On a vacuum lifter, one hose at 80 kPa below atmosphere has to feed the shut-off valves of five suction plates and a gauge, and this part shares it out. It sits on a steel pad, 110 x 45 mm, with M5 threads at 35 mm left and 15 mm forward of its centre, and at 35 mm right and 15 mm back. Measured from that centre, two valve columns rise from the top at 66 mm left and right, the gauge and the fifth valve leave towards the operator in the middle, and the supply enters from behind at 66 mm left; all of them screw in with G3/8 threads 9 mm long and have 11 mm bores. It stands in rain and stone dust, and 100 are built a year.

A length of 45 mm square aluminium bar, sawn to 175 mm, gives flat faces for every port, so only drilling and tapping remain.

One gallery runs the whole length, drilled from both ends. At 11.8 mm it is wider than the fittings' 11 mm bores, and it is also the core size for G1/4, so the same hole is tapped at each end for a screw plug. It lies 25 mm above the base. The four G3/8 ports are tapped 11 mm deep and drilled on to 20 mm, where each breaks into the gallery: from the top it just reaches the gallery's middle. Their cores are drilled 15.25 mm wide, as G3/8 allows 14.95 to 15.395 mm: a 15.5 mm drill would go 0.1 mm over that and leave the threads too shallow.

The two M5 screws go right through from the top. They stand 15 mm off the centre line, so their 5.5 mm holes miss the gallery by more than 6 mm and no air leaks in along them. The 6061 bar is anodised against the wet.

CAD program (CadQuery, mm):

```python
"""Manifold."""

import cadquery as cq

SIDES = (1, -1)  # right, left
CLEAR = {3: 3.4, 4: 4.5, 5: 5.5, 6: 6.6, 8: 10, 12: 13.5}  # ISO 273, coarse for M8
G14 = (13.16, 1.337)
G38 = (16.66, 1.337)
PAD_SCREWS = ((-35, -15), (35, 15))
MANIFOLD = 45
MANIFOLD_L = 175
COLUMN_X = 66
GALLERY_Z, GALLERY_D, PORT_TAP, PORT_DEPTH = 25, 11.8, 11, 20
G38_CORE = 15.25  # ISO 228 allows a core of 14.95 to 15.395


def make_manifold():
    return (
        cq.Workplane("XY")
        .box(MANIFOLD_L, MANIFOLD, MANIFOLD, centered=(True, True, False))
        .faces(">X").workplane(origin=(0, 0, GALLERY_Z))
        .hole(GALLERY_D)
        # G1/4
        .faces(">X").workplane(origin=(0, 0, GALLERY_Z))
        .hole(G14[0], PORT_TAP)
        .faces("<X").workplane(origin=(0, 0, GALLERY_Z))
        .hole(G14[0], PORT_TAP)
        # G3/8
        .faces(">Y").workplane(origin=(-COLUMN_X, 0, GALLERY_Z))
        .cboreHole(G38_CORE, G38[0], PORT_TAP, PORT_DEPTH)
        .faces("<Y").workplane(origin=(0, 0, GALLERY_Z))
        .cboreHole(G38_CORE, G38[0], PORT_TAP, PORT_DEPTH)
        .faces(">Z").workplane(origin=(0, 0, 0))
        .pushPoints([(s * COLUMN_X, 0) for s in SIDES])
        .cboreHole(G38_CORE, G38[0], PORT_TAP, PORT_DEPTH)
        .faces(">Z").workplane(origin=(0, 0, 0))
        .pushPoints(PAD_SCREWS)
        .hole(CLEAR[5])
    )


result = make_manifold()
```
